Background: a 750 W servo motor sticks out of the side of a welding robot's elbow. It needs a guard against spatter and knocks that still lets it cool.

Requirements, measured from the motor's axis and the housing's side face:
- Motor: 80 mm square, ending 67 mm out.
- Two plugs point backward. One is 22 mm square, centred 14.5 mm out, and reaches 62 mm from the axis. The other is 16 mm square, centred 56 mm out, and reaches 56 mm. Their leads must come out, and the cover must go on with the plugs in place.
- M4 threads in the side face: 65 mm forward and 32 mm up; 22 mm back and 64 mm up.
- A belt housing begins 75 mm above the axis.
- Air must reach the motor from below.
- 1,000 a year.

Cooling decides the shape: a hood closed at the top, sides and end, and open below. Its lower edge stops 36 mm under the axis, so the motor's underside, at 40 mm, stays in free air.

The hood is 110 mm wide and 73 mm deep, with 2.5 mm walls. That leaves at least 11 mm beside the motor and 3.5 mm beyond its end. The end's edges are rounded by 14 mm.

A notch in the rear wall clears both plugs. It starts at the rim, 32 mm wide, and narrows to 24 mm, so the cover slides on over connected plugs.

Notch and lower edge lean 3.5° and the walls 1.2°, so the mould opens in one direction without slides. Two ears, 3 mm thick, reach out to the threads and keep the screws outside the hood.

PC-ABS V0 does not feed a flame from spatter.

CAD program (CadQuery, mm):

```python
"""Motor cover. The motor's axis is y, which points out of the housing; x runs forward and z up. The housing's side face lies at y = 60."""

import math
import cadquery as cq


def tan(angle):
    return math.tan(math.radians(angle))


DRAFT = 1.2
SHUT_OFF = 3.5  # lean of the faces on which a mould's halves close
CLEAR = {3: 3.4, 4: 4.5, 5: 5.5, 6: 6.6, 8: 9, 10: 11}
COVER_WALL = 3
ELBOW_Y = (-68, 60)
MOTOR_COVER, MOTOR_COVER_Y, MOTOR_COVER_FOOT, MOTOR_COVER_EARS = 55, 133, -36, [(65, 32), (-22, 64)]  # half its width; it is open below, for the air
PLUG_NOTCH = [(ELBOW_Y[1], -16, 0), (MOTOR_COVER_Y - 8, -12, 3), (MOTOR_COVER_Y - 8, 12, 3), (ELBOW_Y[1], 16, 0)]  # in the motor cover


def hood(end, edge, inset=0):
    """A rounded block from the housing's face to y = end; it narrows by DRAFT, and edge rounds its far end."""
    half, face, radius = MOTOR_COVER, ELBOW_Y[1], 17
    foot, top = [
        cq.Workplane("XZ", origin=(0, y, -half / 2))
        .rect(2 * (half - radius), 3 * half - 2 * radius)
        .offset2D(radius - inset - (y - face) * tan(DRAFT))
        .val()
        for y in (face, end)
    ]
    block = cq.Workplane(obj=cq.Solid.makeLoft([foot, top], True))
    return block.faces(">Y").edges().fillet(edge)


def ear_outline(x, z, y, inset=0):
    """Tangents and arcs round an ear's tip and its wider root."""
    tip, root = (x, z, 6 - inset), (0.75 * x, 0.75 * z, 8 - inset)
    way = math.atan2(root[1] - z, root[0] - x)
    lean = math.acos((tip[2] - root[2]) / math.hypot(root[0] - x, root[1] - z))

    def on(circle, angle):
        a, b, radius = circle
        return a + radius * math.cos(angle), b + radius * math.sin(angle)

    return (
        cq.Workplane("XZ", origin=(0, y, 0))
        .moveTo(*on(tip, way - lean))
        .lineTo(*on(root, way - lean))
        .threePointArc(on(root, way), on(root, way + lean))
        .lineTo(*on(tip, way + lean))
        .threePointArc(on(tip, way + math.pi), on(tip, way - lean))
        .close()
        .val()
    )


def motor_cover_outside():
    half, face = MOTOR_COVER, ELBOW_Y[1]
    below = (
        cq.Workplane("YZ")
        .polyline([
            (face - 10, MOTOR_COVER_FOOT - 10 * tan(SHUT_OFF)),
            (face - 10, -3 * half),
            (MOTOR_COVER_Y + 10, -3 * half),
            (MOTOR_COVER_Y + 10, MOTOR_COVER_FOOT + (MOTOR_COVER_Y + 10 - face) * tan(SHUT_OFF)),
        ])
        .close()
        .extrude(2 * half, both=True)
    )
    solid = hood(MOTOR_COVER_Y, 14).cut(below)
    for x, z in MOTOR_COVER_EARS:
        foot = ear_outline(x, z, face)
        top = ear_outline(x, z, face + COVER_WALL, COVER_WALL * tan(2))
        solid = solid.union(cq.Workplane(obj=cq.Solid.makeLoft([foot, top], True)))
    for x, z in MOTOR_COVER_EARS:
        hole = cq.Solid.makeCone(CLEAR[4] / 2, (CLEAR[4] + 0.1) / 2, COVER_WALL, cq.Vector(x, face, z), cq.Vector(0, 1, 0))
        solid = solid.cut(cq.Workplane(obj=hole))
    return solid


def motor_cover_inside(wall=2.5):
    """The room for the elbow motor, and a notch for its plugs."""
    half = MOTOR_COVER
    notch = (
        cq.Workplane("YZ", origin=(-half - 1, 0, 0))
        .polyline([point[:2] for point in PLUG_NOTCH])
        .close()
        .extrude(half + 1)
        .edges("|X and >Y")
        .fillet(PLUG_NOTCH[1][2])
    )
    return hood(MOTOR_COVER_Y - wall, 14 - wall, wall).union(notch)


result = motor_cover_outside().cut(motor_cover_inside())
```
